This part carries the two folding blades of a drone's propeller on its motor. Heights are from the motor's top face, z = 0.

- The motor has a 10 mm shaft stub, 3 mm high, and four M3 threads on an 18 mm circle.
- The blades pivot 27 mm from the axis, on opposite sides. Their roots are 6.5 mm thick, with a radius of 10.5 mm.
- Each turns on a steel sleeve, 8 mm outside and 10 mm long. An M4 x 20 screw of A4-80 stainless steel, tightened to 2.5 N m, clamps the sleeve from above.
- A disc spring, 16 mm across and 0.6 mm high when fitted, lies under each root.
- A flat plate, 3 mm thick, covers both roots and takes all the screw heads.
- At 6,000 rpm each blade pulls outward with 2 kN. The motor's peak torque is 3.3 N m.
- Wet, with farm chemicals. 12,000 a year.

The pull of the blades governs. I take 6061-T6 and mill it, because the sleeve seats have to be true to each other and no casting pores should lie in their path.

A central column, 28 mm across, rises to 17.6 mm and supports the cover plate. That height is the lug's 10.5 mm, plus 0.6 mm for the spring and 6.5 mm for the blade. It leaves 2.5 mm between column and blade root.

Two lugs, 18 mm wide, reach out to the pivots. Each sleeve stands in a seat 8.05 mm across and 2.9 mm deep, so the blade's pull goes into the lug's wall and does not shear the screw. It acts 3.85 mm above the lug, though, and tips the sleeve with 7.7 N m. At 2.5 N m the screw clamps with about 3.1 kN, which at the sleeve's radius of 4 mm withstands 12 N m, so that torque must be kept. The M4 thread below has about 7 mm of engagement.

If the plate carried nothing, the lug would see 2,000 / 135 in tension plus 18,900 / 207 in bending across its hole, together 106 MPa. The alloy yields at about 275 MPa. Radii of 7 mm ease the lugs into the column. All holes run along the axis, so one set-up reaches them. The milled hub is anodised, because bare aluminium would corrode in the spray beside the steel sleeves.

The model, in build123d:

```python
"""Propeller hub."""

import math
from build123d import *

M3_CLEAR = 3.4
HUB_PCD = 18
DIAGONALS = (45, 135, 225, 315)
SHAFT_D = 10
HUB_D = 28
HUB_W = 18
HUB_LUG = 10.5
HUB_BLEND = 7
BLADE_PIVOT = 27
BLADE_ROOT = 6.5
PIN_LONG = 10
PIN_SEAT = 8.05
SPRING_GAP = 0.6
HUB_H = HUB_LUG + BLADE_ROOT + SPRING_GAP
PIN_FOOT = HUB_H - PIN_LONG
ON_BASE = (Align.CENTER, Align.CENTER, Align.MIN)


def tan(degrees):
    return math.tan(math.radians(degrees))


def turned(angle, along, across=0):
    c, s = math.cos(math.radians(angle)), math.sin(math.radians(angle))
    return along * c - across * s, along * s + across * c


def rod(start, end, d, draft=0):
    """A round bar between two points; with draft it narrows toward the second."""
    way = Vector(end) - Vector(start)
    plane = Plane(Vector(start), z_dir=way)
    return Solid.make_cone(d / 2, d / 2 - way.length * tan(draft), way.length, plane) if draft else Solid.make_cylinder(d / 2, way.length, plane)


HUB_SCREWS = [turned(angle, HUB_PCD / 2) for angle in DIAGONALS]
BLADE_PIVOTS = ((0, BLADE_PIVOT), (0, -BLADE_PIVOT))


def hub_plan():
    with BuildSketch() as plan:
        SlotCenterToCenter(2 * BLADE_PIVOT, HUB_W, rotation=90)
        Circle(HUB_D / 2)
        fillet([v for v in plan.vertices() if 1 < abs(v.Y) < HUB_D / 2], HUB_BLEND)
    return plan.sketch


with BuildPart() as hub:
    extrude(hub_plan(), amount=HUB_LUG)
    Cylinder(HUB_D / 2, HUB_H, align=ON_BASE)
    Cylinder(SHAFT_D / 2, HUB_H, align=ON_BASE, mode=Mode.SUBTRACT)
    with Locations(*HUB_SCREWS):
        Cylinder(M3_CLEAR / 2, HUB_H, align=ON_BASE, mode=Mode.SUBTRACT)
    with Locations(*BLADE_PIVOTS):
        Cylinder(2, HUB_H, align=ON_BASE, mode=Mode.SUBTRACT)  # M4
    add([rod((*at, PIN_FOOT), (*at, HUB_LUG), PIN_SEAT) for at in BLADE_PIVOTS], mode=Mode.SUBTRACT)

result = hub.part
```
